This part joins a robot's first-axis reducer to its turret, carries the motor and encloses the greased spur gears; 300 a year are needed. Heights count from the reducer's Ø150 × 5 mm carrier, which has six M8 threads on Ø114 at 15° either side of 60°, 180° and 300°, a Ø8 dowel hole on that circle at 180°, and an O-ring groove from radius 69.6; the Ø83.8 wheel lies from 7 to 20, with its screw heads up to 24, and a Ø39 cable sleeve hangs on the axis by a Ø42 × 2.8 mm head. The motor stands at 40 mm height, 52.5 mm out at 0° (pilot Ø50 × 3, four M5 on Ø70, pinion Ø26.3), inside a turret that seats there on Ø252 with eleven M8 at 30° steps on Ø236 and a Ø6 dowel at 0°, and that has Ø18 holes for greasing at radius 75, at 60° and 124°, while below it a fixed Ø30 stop bush at radius 112 and 180°, topping out at 22, must halt rotation near ±167° with 17 kN and be removable upward.

Grey iron, sand cast and then machined, gives gear housing, motor seat and stop in one piece. It expands like the steel gears, so their play hardly changes with heat.

A Ø170 hub hangs under a 14 mm rim. Its Ø92 room holds the wheel and its grease. The pinion's room is Ø28 and ends at radius 66.5, 3 mm inside the carrier's O-ring, so the bath stays closed. The motor seat is 4.55 mm deep: 3 for the pilot, the rest for an O-ring in the corner. Two M6 ports fill and vent the bath.

The pilot and one dowel opposite the motor fix the gear centres.

The stop lug is 44 mm long and 20 wide. At 17 kN, 11.5 mm below its root, it sees 17,000 × 11.5 / (44 × 20² / 6) = 67 MPa. A notch in the rim at 165° can be turned over the stop, which is then drawn out through it.

The part in CadQuery (millimetres):

```python
"""J1 ring, on the robot's first axis. Here z counts from the floor, and the carrier's face lies at 156."""

from math import cos, radians, sin, tan
import cadquery as cq

LEAD_IN = 0.5
EASY_PLAY = 0.1
THREAD = {2.5: 0.45, 3: 0.5, 4: 0.7, 5: 0.8, 6: 1, 8: 1.25, 10: 1.5, 14: 2}
TAP_DRILL = {2.5: 2.05, 3: 2.5, 4: 3.3, 5: 4.2, 6: 5, 8: 6.8, 10: 8.5, 14: 12}
CLEARANCE = {2.5: 2.9, 3: 3.4, 4: 4.5, 5: 5.5, 6: 6.6, 8: 9, 10: 11, 14: 15.5}
DRILL_POINT = tan(radians(20))
REAM_IRON = -0.015


def seat_for(d):
    """A seat that the lathe or an end mill finishes for a bought unit's pilot, at the middle of its tolerance."""
    return d + (0.08 if d > 100 else 0.02)


def on_z(z, way=1, x=0, y=0):
    return cq.Plane((x, y, z), (1, 0, 0), (0, 0, way))


def polar(r, angle):
    return r * cos(radians(angle)), r * sin(radians(angle))


def circle_of(count, d, start=0):
    return [polar(d / 2, start + 360 * k / count) for k in range(count)]


def radial(r, angle, z):
    """A face on a drum about z, which looks outward."""
    return cq.Plane((*polar(r, angle), z), (0, 0, 1), (*polar(1, angle), 0))


MOTOR_PILOT_H = 3
J1_MOTOR_PILOT, J1_MOTOR_CIRCLE, J1_MOTOR_SCREW = 50, 70, 5
J1_CARRIER_BOLTS = [polar(57, pair + half) for pair in (60, 180, 300) for half in (-15, 15)]
J1_REDUCER_FACE = 44
J1_CARRIER_D = 150
O_RING_GROOVE = (2.7, 1.55)
DECK_Z = 112
STOP_R = 112
MODULE = 1.25
PINION_TEETH = 19
WHEEL_TEETH = 65
GEAR_CENTRES = MODULE * (PINION_TEETH + WHEEL_TEETH) / 2
CARRIER_Z = DECK_Z + J1_REDUCER_FACE
RING_D, RING_TOP, RING_T, RING_HUB_R, RING_PILOT = 252, 196, 14, 85, 4
GLUE_GAP = 0.15
J1_SLEEVE_SEAT = (39, 15)
J1_SLEEVE_HEAD = (42, 3)
GEAR_ROOM, PINION_ROOM = (92, 30), 28  # the pinion's room ends 3 inside the O-ring's groove
STOP_LUG, STOP_LUG_Z = (44, 20, 3, 101), 163  # length, width, corner, middle
CARRIER_DOWEL = (8, 30)
CARRIER_PINS = [polar(57, 180)]
RING_NOTCH, RING_NOTCH_ANGLE = (48, 34, 12), 165  # stands over the stop pin at J1 = 15
GREASE_R = 75
GREASE_THREAD = 6
GREASE_WAYS = [(124, 161), (60, 173)]
TURRET_BOLTS, TURRET_DOWEL = circle_of(12, 236)[1:], [(118, 0)]


def spin(section):
    """Revolves the half section (radius, height) about z."""
    return cq.Workplane("XZ").polyline(section).close().revolve(360, (0, 0, 0), (0, 1, 0))


def place(section, face, points=((0, 0),)):
    """Turned tools at points on a face, whose z points out of the metal."""
    tool = spin(section).val()
    return cq.Workplane(face).pushPoints(points).eachpoint(lambda loc: tool.moved(loc), True)


def bore(face, steps):
    """A stepped bore with a lead-in: (diameter, depth from the face) for each step."""
    mouth = steps[0][0] / 2
    section, top = [(0, 0), (mouth + LEAD_IN, 0), (mouth, -LEAD_IN)], 0
    for d, depth in steps:
        if top:
            section.append((d / 2, -top))
        section.append((d / 2, -depth))
        top = depth
    return place(section + [(0, -top)], face)


def tapped(face, points, size, depth, on_to=0):
    """Blind tapped holes; on_to is where the drill goes on beyond the thread, as a passage."""
    r, core = size / 2, TAP_DRILL[size] / 2
    drilled = max(depth + 2 * THREAD[size], on_to)
    section = [(0, 0), (r, 0), (r, -depth), (core, -depth), (core, -drilled), (0, -drilled - core * DRILL_POINT)]
    return place(section, face, points)


def reamed(face, points, d, depth):
    """Blind reamed holes."""
    r, drilled = d / 2, depth + 1
    return place([(0, 0), (r, 0), (r, -drilled), (0, -drilled - r * DRILL_POINT)], face, points)


def j1_ring_blank():
    under, rim = CARRIER_Z - RING_PILOT, RING_TOP - RING_T
    r = (RING_D - EASY_PLAY) / 2
    blank = (
        spin([(0, under), (RING_HUB_R, under), (RING_HUB_R + 1, rim), (r, rim), (r, RING_TOP), (0, RING_TOP)])
        .edges(cq.selectors.RadiusNthSelector(1))
        .fillet(6)
        .edges(">Z")
        .chamfer(LEAD_IN)
    )
    length, width, corner, middle = STOP_LUG
    foot = cq.Sketch().rect(length, width).vertices().fillet(corner)
    head = cq.Sketch().rect(length + 1, width + 1).vertices().fillet(corner + 0.5)
    lug = (
        cq.Workplane(on_z(STOP_LUG_Z, x=middle))
        .placeSketch(foot, head.moved(cq.Location((0, 0, rim + 1 - STOP_LUG_Z))))
        .loft()
    )
    return blank.union(lug)


top_face = on_z(RING_TOP)
motor_face = on_z(RING_TOP, 1, GEAR_CENTRES)

ring = (
    j1_ring_blank()
    .cut(bore(on_z(CARRIER_Z - RING_PILOT, -1), [(seat_for(J1_CARRIER_D), RING_PILOT), GEAR_ROOM]))
    .cut(bore(top_face, [(J1_SLEEVE_HEAD[0] + 0.4, J1_SLEEVE_HEAD[1]), (J1_SLEEVE_SEAT[0] + GLUE_GAP, J1_SLEEVE_SEAT[1])]))
    .cut(bore(motor_face, [(J1_MOTOR_PILOT, MOTOR_PILOT_H + O_RING_GROOVE[1]), (PINION_ROOM, RING_TOP - CARRIER_Z)]))
)

notch = (
    cq.Workplane()
    .box(RING_NOTCH[0], RING_NOTCH[1], RING_T)
    .edges("|Z")
    .fillet(RING_NOTCH[2])
    .translate((STOP_R + 7, 0, RING_TOP - RING_T / 2))
    .rotate((0, 0, 0), (0, 0, 1), RING_NOTCH_ANGLE)
)
ring = ring.cut(notch)

ring = (
    ring.copyWorkplane(cq.Workplane(top_face))
    .pushPoints(J1_CARRIER_BOLTS)
    .cboreHole(CLEARANCE[8], 14, 9, RING_TOP - CARRIER_Z)
    .pushPoints(CARRIER_PINS)
    .hole(CARRIER_DOWEL[0] + REAM_IRON, RING_TOP - CARRIER_Z)
    .pushPoints(TURRET_BOLTS)
    .hole(8, RING_T)
)

ring = ring.cut(tapped(motor_face, circle_of(4, J1_MOTOR_CIRCLE, 45), J1_MOTOR_SCREW, 10.5))
ring = ring.cut(reamed(top_face, TURRET_DOWEL, 6 + REAM_IRON, 8))
for angle, z in GREASE_WAYS:
    port = tapped(top_face, [polar(GREASE_R, angle)], GREASE_THREAD, 10, on_to=RING_TOP - z)
    plug = tapped(radial(RING_HUB_R + 1, angle, z), [(0, 0)], GREASE_THREAD, 9, on_to=RING_HUB_R + 2 - GEAR_ROOM[0] / 2)
    ring = ring.cut(port).cut(plug)

result = ring
```
